A switch handle turns on the outside of a box's right wall. This part stops it at both ends of its travel and lets a padlock hold it at OFF. Datum: the shaft's axis and the wall's outer face.

- A 16 mm shaft passes through. The handle's thrust washer, 30 mm across, needs a flat seat 3 mm off the wall.
- At OFF the arm points 42° below straight forward; at ON, 58° above.
- The handle has an ear along its lower side, 6 to 32 mm from the axis. At OFF the ear's outer face lies 25 mm below the arm's centreline. Its padlock hole is 19 mm along the arm and 23.8 mm off the wall.
- The arm's upper edge is 19 mm above its centreline; near the shaft the arm lies 6.8 to 9.8 mm off the wall.
- The padlock's shackle is 8 mm.
- A hand may lean on either stop with 150 N at 101 mm radius.
- Indoor; 6,000 a year.

Two stops and a padlock point all take their position from the shaft, so one plate carries them. It is 3 mm S355MC, which also puts the washer's seat at the right height. The plate is blanked and pierced, two tabs are bent up on the brake, and it is welded to the wall and painted with it.

The lower tab is 26 mm wide and meets the ear at OFF. Its 9.5 mm hole then lines up with the ear's, and is 1.5 mm wider than the shackle. The tab stands 33.3 mm off the wall, which leaves 4.75 mm of steel beyond the hole.

The upper tab meets the arm's plain edge after 100°. It needs no hole, so it is shorter, 15.8 mm off the wall and 18 mm wide. It takes 150 x 101 / 23 = 660 N, and bends at 660 x 6.8 / (18 x 3² / 6) = 166 MPa. DC01 may yield from 140 MPa, so in that steel this tab could stay bent. The lower tab takes about 800 N, at a height that depends on how the ear seats. The ear's flat begins 12.8 mm off the wall, and even there the tab bends at 800 x 11.3 / (26 x 3² / 6) = 232 MPa. So in DC01 neither stop is sure to hold the 150 N. The plate is therefore S355MC, which yields at 355 MPa or more and takes the same 1.5 mm bend radius.

That is enough for the lower tab only if the ear bears low. On a square tab the ear may bear at its outer end, 33.3 mm off the wall, and that makes 800 x 31.8 / (26 x 3² / 6) = 652 MPa. So this tab is bent 3° open, away from the ear. With both bends 1° out it is still 1° open, and the ear bears where its flat begins. The tab's bend lies 0.6 mm nearer the arm to make up for the lean at that height, so the arm still stops 42° below forward. Both tabs still need a proof load.

The part in build123d (millimetres):

```python
"""Lock plate, of S355MC. Its tabs stop the handle; at OFF a padlock passes through the lower one and the handle's ear.

From the shaft's axis x runs forward and y up; z = 0 is the plate's middle, 1.5 mm off the wall, and -z is outward.
The levels below count inward from the inner face of the wall, which is T thick.
"""

from build123d import *

T = 1.2
HANDLE_A = -42
HANDLE_SWING = 100
HANDLE_W = 38
EAR, EAR_H, PADLOCK, PADLOCK_H = (6, 32), 25, 9.5, 15.5
PLATE_T = 3
PLATE_R = 3
LOCK_R = 1.5
TAB_LEAN, TAB_INSET = 1.7, 0.59  # the lower tab's end leans out, 3 degrees, so that the ear bears low; its bend lies nearer the arm to suit
LOCK_LEVEL, THRUST_WASHER, WAVE_WASHER = -T - PLATE_T, 3, 0.8  # the wave washer as fitted, between flat and free
HANDLE_LEVEL = LOCK_LEVEL - THRUST_WASHER - WAVE_WASHER
SHAFT = 16


def bent(points, t, r):
    """Section of a strip whose middle runs through the points, bent to the inner radius r."""
    with BuildSketch() as section:
        with BuildLine():
            FilletPolyline(*points, radius=r + t / 2)
        trace(line_width=t)
    return section.sketch


def flange(a, b, t, r, leg, lean=0):
    """A flange on the edge a-b of a sheet that lies to its left, about z = 0; its end leans this far out."""
    a, b = Vector(a), Vector(b)
    plane = Plane(b, x_dir=(b - a).cross(Vector(0, 0, 1)), z_dir=a - b)
    return extrude(plane * bent([(-1, 0), (r + t / 2, 0), (r + t / 2 + lean, leg)], t, r), (b - a).length, dir=plane.z_dir)


bend, off, on = LOCK_R + PLATE_T, HANDLE_W / 2 + PLATE_R + PLATE_T - TAB_INSET, HANDLE_W / 2
tabs = [(HANDLE_A, (EAR[0], LOCK_R - off), (EAR[1], LOCK_R - off), HANDLE_LEVEL - PLATE_T / 2 - EAR_H),
        (HANDLE_A + HANDLE_SWING, (EAR[1], on - LOCK_R), (EAR[0] + 8, on - LOCK_R), HANDLE_LEVEL - 3 * PLATE_T)]
ends = [Vector(p).rotate(Axis.Z, angle) for angle, a, b, _ in tabs for p in (a, b)]
middle = LOCK_LEVEL + PLATE_T / 2
with BuildPart() as plate:
    with BuildSketch() as outline:
        Polygon(*ends[:2], (40, -20), (40, 15), *ends[2:], (-22, 15), (-22, -12), align=None)
        fillet([v for v in outline.vertices() if v.X > 39 or v.X < -21], bend)
        Circle((SHAFT + 1) / 2, mode=Mode.SUBTRACT)
    extrude(amount=PLATE_T / 2, both=True)
    for a, b, tab, lean in zip(ends[::2], ends[1::2], tabs, (TAB_LEAN, 0)):
        add(flange(a, b, PLATE_T, LOCK_R, tab[3] - middle, lean))
    with BuildSketch(Plane.XZ.rotated((0, 0, HANDLE_A))), Locations((sum(EAR) / 2, HANDLE_LEVEL - PLATE_T / 2 - PADLOCK_H - middle)):
        Circle(PADLOCK / 2)
    extrude(amount=HANDLE_W, mode=Mode.SUBTRACT)

result = plate.part
```
